- A leaning conveyor is hung near its foot. Two struts, one on each side, steady its upper end against a fixed block.
- Each strut joins two M6 threads in vertical faces that lie in one plane. The upper thread is 291 mm away horizontally and 31 mm higher.
- Nothing else is within 13 mm of the line between them.
- Load: 500 N along the strut, push or pull, if somebody leans on the conveyor's head.
- Conveyor and block already stand when the strut is fitted, from the side.
- Indoor use; 40 a year.

Both threads lie in one plane, so a straight flat bar with two holes is enough. The distance between them is √(291² + 31²) = 293 mm. With 14 mm beyond each hole the bar is 321 mm long.

The section is 20 × 10 mm in aluminium 6061-T6. The width seats a 10 mm screw head with 5 mm to spare on each side. Across its thin side the bar buckles at π² × 69,000 × 1,667 / 293² = 13 kN, far above 500 N. At a hole, 134 mm² remain: under 4 MPa of direct stress, and about 11 MPa of bending, because the load enters at one face.

It is sawn from flat bar and drilled in a jig. The 6.6 mm holes take up small errors between block and conveyor, and the clamped faces carry the load by friction. Indoors it needs no paint, which would creep under the screw heads.

CAD program (FreeCAD, mm):

```python
"""Strut. Its own x runs from the lower hole to the upper one, and its z = 0 lies on the faces of block and conveyor.
CENTRE, HEAD_Y, HEAD_Z and STRUT_FOOT are in the room's axes, with x across the conveyor and z up."""

import FreeCAD as App
import Part
from FreeCAD import Vector

CENTRE = 408                                    # x of the leaning conveyor's middle
MID = -24
LOW = -38
INCLINE, HEAD_Y, HEAD_Z = 60, -244, 1157        # the conveyor's slope in degrees, and y and z of its head shaft
STRUT_AT = 230
STRUT_FOOT = (-80, 934)
ELEVATOR = App.Placement(
    Vector(CENTRE, HEAD_Y, HEAD_Z),
    App.Rotation(Vector(1, 0, 0), INCLINE) * App.Rotation(Vector(0, 0, 1), 180),
) * App.Placement(Vector(0, 0, -LOW), App.Rotation())
CLEAR = {3: 3.4, 4: 4.5, 5: 5.5, 6: 6.6, 8: 9, 10: 11}

STRUT_HEAD = ELEVATOR.multVec(Vector(0, STRUT_AT, MID))
STRUT = Vector(0, STRUT_HEAD.y - STRUT_FOOT[0], STRUT_HEAD.z - STRUT_FOOT[1])

p = Part.makeBox(STRUT.Length + 28, 20, 10, Vector(-14, -10, 0))
for x in (0, STRUT.Length):
    p = p.cut(Part.makeCylinder(CLEAR[6] / 2, 10, Vector(x, 0, 0)))

result = p
Part.show(result)
```
